- Carries a horizontal air cylinder on top and its guide block below, beside a steel arm.
- Datum: x = 0 at the arm's free end, running inward; y = 0 at the cylinder's centreline; z = 0 at the cylinder's underside.
- Arm: square steel tube, side face at y = -160, from z = -22 to 80.
- Cylinder: flat underside 148 mm wide, M10 threads at x = 38 and 168, y = ±33.
- Guide block: flat top, M5 threads at x = 153 and 189, y = ±16. It lies under the cylinder.
- A moving plate comes to x = 212.
- Load: 31 kg, hanging up to 290 mm beyond the guide block.
- For 12 machines a year, one each.

Cylinder and guide block must run parallel, and the shelf is all that lies between them. So I cut it from ground plate, whose two faces are already flat and parallel, and weld one edge to the arm. Mild steel suits the weld.

It measures 202 × 234 mm, from the arm to the cylinder's far edge, and stops 10 mm short of the moving plate. At 16 mm thick it is lightly stressed: 31 kg at 160 mm bends the welded edge with 49 N·m, about 6 MPa, and the load, 360 mm from the middle of that edge, twists it with 109 N·m, about 6 MPa. The thickness is for stiffness.

The guide block's screws come from above, under the cylinder. Their heads sit in 10 mm counterbores, 5.5 mm deep, so a 5 mm head stays below the surface. The cylinder's 11 mm holes leave play to line it up with the guide before tightening.

CAD program (build123d, mm):

```python
"""Slide shelf.

Turned half round about z from the brief's datum: x here is 260 - the brief's x, y is - the brief's y, z is the brief's z + 1349.
"""

from build123d import *

X, Y, Z = Vector(1, 0, 0), Vector(0, 1, 0), Vector(0, 0, 1)
CUT = Mode.SUBTRACT
CLEAR = {3: 3.4, 4: 4.5, 5: 5.5, 6: 6.6, 8: 9, 10: 11, 12: 13.5, 16: 17.5}


def at(origin, z=Z, x=None):
    """The place whose z axis, and if it matters x axis, point as given."""
    return Location(Plane(origin, x_dir=x, z_dir=z))


def span(size):
    """From and to; a single number is a width about zero."""
    return sorted(size) if isinstance(size, tuple) else (-size / 2, size / 2)


def grid(xs, ys, zs):
    """Points at every combination; each of the three is a number or several."""
    xs, ys, zs = (v if isinstance(v, (tuple, list)) else (v,) for v in (xs, ys, zs))
    return [(x, y, z) for x in xs for y in ys for z in zs]


def pair(apart, middle=0):
    return (middle - apart / 2, middle + apart / 2)


def raised(points, z):
    return [(x, y, z) for x, y, _ in points]


def block(xs, ys, zs, mode=Mode.ADD):
    (x0, x1), (y0, y1), (z0, z1) = span(xs), span(ys), span(zs)
    with Locations((x0, y0, z0)):
        Box(x1 - x0, y1 - y0, z1 - z0, align=Align.MIN, mode=mode)


def rods(d, starts, way, length, mode=Mode.ADD):
    with Locations(*[at(start, way) for start in starts]):
        Cylinder(d / 2, length, align=(Align.CENTER, Align.CENTER, Align.MIN), mode=mode)


def drill(d, starts, way, depth):
    rods(d, starts, way, depth, CUT)


def point_of(place, point):
    return (place * Pos(*point)).position


def seen_from(place, points):
    return [point_of(place, point) for point in points]


RUNNER_H = 30
RUNNER_HOLES = grid(pair(32), pair(36), RUNNER_H)
GUIDED = (64, 148, 44)  # a guided cylinder's body, without its stroke
GUIDED_GAP = 12
GUIDED_PLATE = 16


def guided_side_holes(stroke):
    return grid(GUIDED[0] / 2, pair(66), (GUIDED[2] + stroke - 20, min(94, stroke - 6)))


MAST = 102
MAST_AT = (-211, 211)
JIB_L = 420
JIB_X, JIB_FACE = MAST_AT[0] + MAST / 2, MAST_AT[1] - MAST / 2
REACH = 200
SLIDE_TOP = 1413
ADAPTER_T = 16
SLIDE_Z, SHELF_Z = SLIDE_TOP - GUIDED[0] / 2, SLIDE_TOP - GUIDED[0]
ADAPTER_X = GUIDED[0] / 2
REACH_PLACE = at((ADAPTER_X + ADAPTER_T + GUIDED_PLATE + GUIDED_GAP + GUIDED[2] + REACH - 4, 0, SLIDE_Z), -X, -Z)
SHELF_BOLTS = [point_of(REACH_PLACE, hole) for hole in guided_side_holes(REACH)]
SHELF_T = 16
REACH_RAIL = at((ADAPTER_X + ADAPTER_T, 0, SHELF_Z - SHELF_T - RUNNER_H), Z, -Y)
REACH_RUNNER = REACH_RAIL * Pos(0, 41)
REACH_RUNNER_SCREWS = raised(seen_from(REACH_RUNNER, RUNNER_HOLES), SHELF_Z - 5.5)

with BuildPart() as shelf:
    block((58, JIB_X + JIB_L), (-GUIDED[1] / 2, JIB_FACE), (SHELF_Z - SHELF_T, SHELF_Z))
    drill(CLEAR[10], SHELF_BOLTS, -Z, SHELF_T)
    drill(CLEAR[5], REACH_RUNNER_SCREWS, -Z, SHELF_T)
    drill(10, REACH_RUNNER_SCREWS, Z, SHELF_T)

result = shelf.part
```
